Keep rain and draught out of a cabin door that one person shuts by hand. When shut, the flat jamb and the flat door edge face each other 8 mm apart. Both follow the same oval outline, about 1.07 by 1.64 m, supplied as a curve. The door edge offers a band 65 mm wide inside that outline. On one side two hinge leaves fill the gap as far in as 492 mm from the centreline, where the outline is at 523 to 530 mm. The jamb's opening begins 440 mm from the centreline. Two screws on each side hold the jamb, 465 mm from the centreline; their heads are 10 mm across and stand 3.5 mm out into the gap. The outline is at 528 mm beside the upper two, which are level with the upper hinge, and at 535 mm beside the lower two. The latch can pull the door in with about 0.2 kN over the whole seal. Outdoor use, −10 to 40 °C. One per craft, three a year.

The closing force sets the material. Around 4 m of seal, 10 mm wide, is 0.04 m², so 0.2 kN allows only 5 kPa. That calls for soft foam, not a solid rubber profile.

The foam is 11 mm thick and is squeezed to 8 mm, or 27 %. The 3 mm of squeeze takes up unevenness in two large flat rings.

It runs 45 to 55 mm inside the outline. There it passes at least 7 mm inboard of the hinge leaves, still lies on the jamb, and keeps 10 mm from the inner edge of the door's band. A track less than 38 mm inside the outline would be broken by the leaves.

The upper two jamb screws set how far in it may lie. Their heads reach 470 mm from the centreline, and the ring's inner edge is at least 472 mm from it there, so it clears them by at least 2 mm. A track 5 mm further in would ride up on the heads by at least 2 mm and might leak.

It is laser-cut from sheet as one closed ring, so there is no joint to leak, and is glued to the jamb.

CAD program (build123d, mm):

```python
"""Door seal."""

import functools
import math
from build123d import *

EGG = [  # level w, centre u, half length, half width
    (-707, 90, 0, 0), (-677, 69, 318, 272), (-589, 13, 595, 463), (-450, -59, 805, 555), (-269, -123, 937, 588),
    (-58, -154, 998, 603), (169, -135, 1000, 607), (395, -63, 953, 594), (606, 52, 860, 562), (787, 188, 716, 508),
    (927, 316, 519, 407), (1014, 407, 273, 233), (1044, 439, 0, 0)]
EGG_FULL, EGG_TAPER = 2.4, 0.15  # fullness of the plan, and how much wider its rear is
EGG_BANDS, EGG_POINTS, EGG_POLE = 24, 32, 1.5
FAR = 1400
FORMER_T = 5  # formers
JAMB_U, DOOR_GAP = 560, 8  # door
RIM_U = JAMB_U + FORMER_T + DOOR_GAP
SEAL_FROM, SEAL_WIDE, SEAL_T = 45, 10, 11  # between the hinge leaves and the jamb's screws; soft EPDM foam, 5 kPa as squeezed: 220 N on the door, 2.4 N m at its handle


def sin(degrees):
    return math.sin(math.radians(degrees))


def cos(degrees):
    return math.cos(math.radians(degrees))


def tan(degrees):
    return math.tan(math.radians(degrees))


def polar(radius, degrees):
    return radius * cos(degrees), radius * sin(degrees)


@functools.cache
def egg_row(latitude):
    """Level, centre and half sizes on one smooth wave through the rows."""
    rows = EGG + [(w, u, -a, -b) for w, u, a, b in EGG[-2:0:-1]]
    halves = [(latitude - 360 * k / len(rows)) / 2 + 1e-9 for k in range(len(rows))]
    return [sum(row[i] * sin(len(rows) * h) / (len(rows) * tan(h)) for row, h in zip(rows, halves)) for i in range(4)]


def egg_point(latitude, longitude, wall=0):
    if wall:
        up = egg_point(latitude + 0.01, longitude) - egg_point(latitude - 0.01, longitude)
        along = egg_point(latitude, longitude + 0.01) - egg_point(latitude, longitude - 0.01)
        return egg_point(latitude, longitude) - along.cross(up).normalized() * wall
    w, u, a, b = egg_row(latitude)
    x, y = polar((abs(cos(longitude)) ** EGG_FULL + abs(sin(longitude)) ** EGG_FULL) ** (-1 / EGG_FULL), longitude)
    return Vector(b * x * (1 + EGG_TAPER * y), u + a * y, w)


@functools.cache
def egg(wall=0, start=90):
    """The cabin's body, or the room inside a wall, lofted in bands that close at the longitude start."""
    rings = []
    for i in range(2 * EGG_BANDS + 1):
        latitude = EGG_POLE + (90 - EGG_POLE) * i / EGG_BANDS
        points = [egg_point(latitude, start + 360 * k / EGG_POINTS, wall) for k in range(EGG_POINTS)]
        if i in (0, 2 * EGG_BANDS):
            points = [Vector(p.X, p.Y, points[0].Z) for p in points]
        rings.append(Wire([Edge.make_spline(points, periodic=True, parameters=list(range(EGG_POINTS + 1)))]))
    bands = [face for k in range(0, 2 * EGG_BANDS, 2) for face in Shell.make_loft(rings[k:k + 3]).faces()]
    return Solid(Shell([Face(rings[0]), Face(rings[-1]), *bands]))


def across_u(u):
    return Plane((0, u, 0), x_dir=(1, 0, 0), z_dir=(0, -1, 0))


@functools.cache
def seam(axis, at, inset=0, wall=0):
    """The section of the skin, or of the room inside a wall, on a plane of the cabin: a flat face, smaller by the inset."""
    plane = {"u": across_u(at), "w": Plane.XY.offset(at)}[axis]
    edge = plane.to_local_coords((egg(wall, 90) & Face.make_rect(2 * FAR, 2 * FAR, plane)).face()).outer_wire()
    middle, points = edge.bounding_box().center(), []
    for k in range(72):
        place, tangent = edge @ (k / 72), edge % (k / 72)
        normal = Vector(-tangent.Y, tangent.X)
        points.append((place.X, place.Y) + normal * math.copysign(inset, normal.dot(middle - place)))
    with BuildSketch() as shape:
        with BuildLine():
            Spline(*points, periodic=True)
        make_face()
    return shape.sketch


with BuildPart() as seal:
    with BuildSketch():
        add(seam("u", RIM_U, SEAL_FROM))
        add(seam("u", RIM_U, SEAL_FROM + SEAL_WIDE), mode=Mode.SUBTRACT)
    extrude(amount=SEAL_T)

result = seal.part
```
